- On a fork carriage, a sprung sleeve keeps a sensor cable taut. This part guides the sleeve and takes the spring's push.
- Datum: the cable's axis, upright. The carriage's flat steel plate stands 45 mm in front of it.
- Sleeve: acetal, with a guided stem 19.9 across. Below is a shoulder 24 across, above is a clip, 70 mm apart. Between them the sleeve must travel 50 mm.
- Spring: 30 outside, 26 inside, pressing up from below with 19 to 65 N.
- The sleeve moves a few millimetres as the lift chains stretch, and must not jam.
- Dry, some dust, no lubrication.
- One per truck, 200 a year.

The sleeve's own stops set the thickness: 70 mm between shoulder and clip, less 50 of travel, leaves 20 mm. That also makes the guide about as long as it is wide, so the sleeve doesn't tip and jam.

The lug is laser-cut from 20 mm S355 and welded by its end to the carriage's plate. At 65 N strength is no question. A thinner bracket would need a separate guide bush, so the thick plate is the simpler part.

The hole is drilled to 20.25, which gives the acetal stem 0.35 mm of play for dust. Both the 24 shoulder and the 26 inside of the spring are wider than the hole, so they bear on plain plate.

The lug is 44 wide, 7 mm more than the spring on each side, and ends 22 mm behind the cable with corners of R15.

The model, in CadQuery:

```python
"""Tensioner lug. Origin on the cable"""

import cadquery as cq

CABLE_D = 8
PULLEY_Y = -25
PULLEY_R = 10 * CABLE_D
CABLE_FALL_Y = PULLEY_Y - PULLEY_R
TENSIONER_T = 20
FORK_T = 40
HEEL_Y = -205
FACE_Y = HEEL_Y + FORK_T
FACE_T = 15

back = FACE_Y + FACE_T - CABLE_FALL_Y
lug = (
    cq.Workplane("XY", origin=(0, back, 0))
    .box(2 * 22, 22 - back, TENSIONER_T, centered=(True, False, False))
    .edges("|Z and >Y")
    .fillet(15)
    .faces(">Z")
    .workplane(origin=(0, 0, 0))
    .hole(20.25)
)

result = lug
```
